This part closes one side of a toy's gearbox, holds the drive motor and supports the axle near the wheel. The same part serves left and right: 200,000 a year.

Datum: axle axis at the toy's mid-plane.

- Gearbox rim: 8.0 mm out, inner radius 5.68 mm there, round axle and gear pin.
- Gear pin: 1.5 mm steel, 6.75 mm above the axis, ending 10.45 mm out.
- Motor: can 6 × 12 mm, 13.35 mm above the axis, front face 8.9 mm out; pinion 3.8 mm in diameter.
- Gears end 7.7 mm out on the pin and 6.25 mm on the axle; both need a face to run against.
- Axle: 1.5 mm steel; the wheel starts 17.2 mm out and loads it with 1.2 N at 23 mm. Its inner bearing, in the gearbox, is centred 1 mm out.
- A side wall has a round seat, 3.6 mm in diameter and open above, on the axle's axis; its outer face is 16.8 mm out.
- Screw boss: 12.6 mm out, 5.9 mm aside, top 0.4 mm above the axis, for a 1.7 mm screw.
- Floor: 4.7 mm below the axis.

The wheel overhangs, so its bearing should stand as far out as it can. A 3.4 mm tube lies in the side wall's seat and reaches out to 16.8 mm, and the last 2.5 mm of its bore runs on the axle at 1.6 mm. It carries about 1.8 N there, or 0.5 MPa. Greased PA6 takes that without a bush, and moulding gives tube, sockets and plate in one piece.

The motor is pressed into a socket 5 mm deep with a 5.9 mm bore. Only its inner 2.8 mm is free of draft, to grip the can evenly. A 4.2 mm hole lets the pinion through. The gear pin ends in a blind 1.45 mm bore, so it can't work out.

Two spigots and that pin locate the cover on the gearbox. Short bosses inside stop the gears with 0.1 mm of play. An ear reaches the screw boss; its hole runs across the mould's draw and needs the one slide.

The model, in CadQuery:

```python
"""Gearbox cover. It carries the motor and the axle's outer bearing. Two spigots and the gear pin locate it, and its ear is screwed to the chassis. Here z points outward along the axle, and y up"""

import math
import cadquery as cq

WALL = 0.9
THIN = 0.65
DRAFT = 0.6  # degrees, on ribs, bosses and walls
PLAY, STEEL_PLAY = 0.2, 0.1  # in moulded bearings and slots, and round steel axles and pins
CLEAR_D = 2.0
BOSS_D = 3.6
BASE_Z = 2.4
FLOOR_Z = BASE_Z + WALL
SIDE_X = 16.8
TYRE_D = 16
AXLE_Z = TYRE_D / 2
MODULE = 0.3
MOTOR_TEETH = 10
PINION_TEETH = 11
GEAR_TEETH = 34
PIN_Y = MODULE * (PINION_TEETH + GEAR_TEETH) / 2
MOTOR_Y = PIN_Y + MODULE * (MOTOR_TEETH + GEAR_TEETH) / 2
GEAR_FACE, PINION_FACE, GEAR_PLAY, THRUST_X = 1.1, 1.7, 0.1, 1.9  # THRUST_X: the faces in the gearbox that the gears run against
GEAR_LENGTH = GEAR_FACE + PINION_FACE
GEAR_X = [THRUST_X + GEAR_PLAY + k * (GEAR_LENGTH + GEAR_PLAY) / 2 for k in range(3)]  # the compound gears' inner ends
GEAR_ROOM, HOOD_R, HOOD_CUT = GEAR_X[2] + GEAR_LENGTH + GEAR_PLAY + PLAY, 5.6, FLOOR_Z + 0.1 - AXLE_Z  # a box's depth; its radius round a gear; its open foot
TUBE_D = 3.4
PIN_D, PIN_LENGTH = 1.5, 10
PIN_ROOM = WALL / 2 + PIN_LENGTH + 2 * PLAY  # the floor of the cover's blind bore, which traps the gear pin
AXLE_D = 1.5
GRIP = 0.05
CAN_GRIP = 0.1
MOTOR_D = 6
MOTOR_X, SOCKET_DEPTH, PINION_HOLE_D = GEAR_ROOM + WALL, 5, 4.2
CAN_SEAT, AXLE_BEARING = 2.8, 2.5  # so long are the parts of these bores that have no draft
COVER_SCREW, EAR = (12.6, 5.9), (0.4, 1.8)  # out and aside; the ear's underside and top, over the axle


def rib(xs, ys, zs):
    """A drafted block that grows from the first z to the second, where it has the given sizes."""
    length = abs(zs[1] - zs[0])
    spread = 2 * length * math.tan(math.radians(DRAFT))
    foot = cq.Plane((sum(xs) / 2, sum(ys) / 2, zs[0]), (1, 0, 0), (0, 0, zs[1] - zs[0]))
    return (
        cq.Workplane(foot)
        .rect(abs(xs[1] - xs[0]) + spread, abs(ys[1] - ys[0]) + spread)
        .extrude(length, taper=DRAFT)
    )


def boss(at, zs, d):
    """A drafted round that grows from the first z to the second, where it has the diameter d."""
    length = abs(zs[1] - zs[0])
    cone = cq.Solid.makeCone(
        d / 2 + length * math.tan(math.radians(DRAFT)),
        d / 2,
        length,
        cq.Vector(*at, zs[0]),
        cq.Vector(0, 0, math.copysign(1, zs[1] - zs[0])),
    )
    return cq.Workplane(obj=cone)


def block(xs, ys, zs):
    return cq.Workplane("XY", origin=(sum(xs) / 2, sum(ys) / 2, sum(zs) / 2)).box(
        abs(xs[1] - xs[0]), abs(ys[1] - ys[0]), abs(zs[1] - zs[0])
    )


def upright(at, zs, d):
    return cq.Workplane("XY", origin=(*at, min(zs))).circle(d / 2).extrude(abs(zs[1] - zs[0]))


def bore(d, zs, lead=0.15, at=(0, 0)):
    """A bore along z, with a lead-in at its mouth, the first z."""
    way = math.copysign(lead, zs[1] - zs[0])
    return (
        cq.Workplane("XZ")
        .polyline([(0, zs[0]), (d / 2 + lead, zs[0]), (d / 2, zs[0] + way), (d / 2, zs[1]), (0, zs[1])])
        .close()
        .revolve(360, (0, 0), (0, 1))
        .translate((*at, 0))
    )


def about(middle, size):
    return middle - size / 2, middle + size / 2


def hood(grow, zs):
    """The gearbox's outline round the gears on axle and pin, and round the motor's pinion."""
    return (
        boss((0, 0), zs, 2 * (HOOD_R + grow))
        .union(boss((0, PIN_Y), zs, 2 * (HOOD_R + grow)))
        .union(boss((0, MOTOR_Y), zs, MOTOR_D + 2 * grow))
    )


def hood_foot(zs):
    """Cuts the plate off 0.1 mm above the floor."""
    return rib(about(0, 4 * HOOD_R), (HOOD_CUT - HOOD_R, HOOD_CUT), zs)


def ear_hole(ys):
    """For the screw in a gearbox cover's ear"""
    return (
        cq.Workplane("XZ", origin=(COVER_SCREW[1], ys[0], COVER_SCREW[0]))
        .circle(CLEAR_D / 2)
        .extrude(ys[0] - ys[1])
    )


top, spigot, thrust = MOTOR_X + SOCKET_DEPTH, (GEAR_ROOM, GEAR_ROOM - 1), GEAR_X[1] + GEAR_LENGTH + GEAR_PLAY
spigots = (
    boss((0, 0), spigot, 2 * HOOD_R)
    .edges("<Z")
    .chamfer(0.3)
    .cut(upright((0, 0), spigot, 2 * (HOOD_R - WALL)))
    .intersect(block(about(0, 4 * HOOD_R), (-2, 1), spigot))
)
cover = (
    spigots.union(hood(THIN + 0.1, (GEAR_ROOM, MOTOR_X)))
    .cut(hood_foot((MOTOR_X, GEAR_ROOM)))
    .union(boss((0, 0), (MOTOR_X, SIDE_X), TUBE_D))
    .cut(bore(AXLE_D + STEEL_PLAY, (GEAR_ROOM, MOTOR_X)))
    .union(rib(about(0, TUBE_D - 0.4), (-2.2, 0), (MOTOR_X, thrust)))  # the gears run against these two
    .union(boss((0, PIN_Y), (GEAR_ROOM, GEAR_ROOM - PLAY), PIN_D + 2 * WALL))
    .union(boss((0, PIN_Y), (MOTOR_X, PIN_ROOM + THIN), PIN_D + 2 * WALL))
    .union(boss((0, MOTOR_Y), (MOTOR_X, top), MOTOR_D + 2 * THIN))
    .union(rib((0, COVER_SCREW[1] + BOSS_D / 2), (EAR[0] + 0.02, EAR[1] - 0.02), (GEAR_ROOM, COVER_SCREW[0] + BOSS_D / 2)))
    .cut(ear_hole((0, EAR[1] + 0.1)))
    .cut(bore(AXLE_D + STEEL_PLAY, (thrust, SIDE_X)))
    .cut(boss((0, 0), (thrust, SIDE_X - AXLE_BEARING), AXLE_D + STEEL_PLAY))
    .cut(bore(PIN_D - GRIP, (GEAR_ROOM - PLAY, PIN_ROOM), at=(0, PIN_Y)))
    .cut(bore(MOTOR_D - CAN_GRIP, (top, MOTOR_X), 0.3, (0, MOTOR_Y)))
    .cut(boss((0, MOTOR_Y), (top, MOTOR_X + CAN_SEAT), MOTOR_D - CAN_GRIP))
    .cut(upright((0, MOTOR_Y), (GEAR_ROOM, MOTOR_X), PINION_HOLE_D))
)

result = cover
```
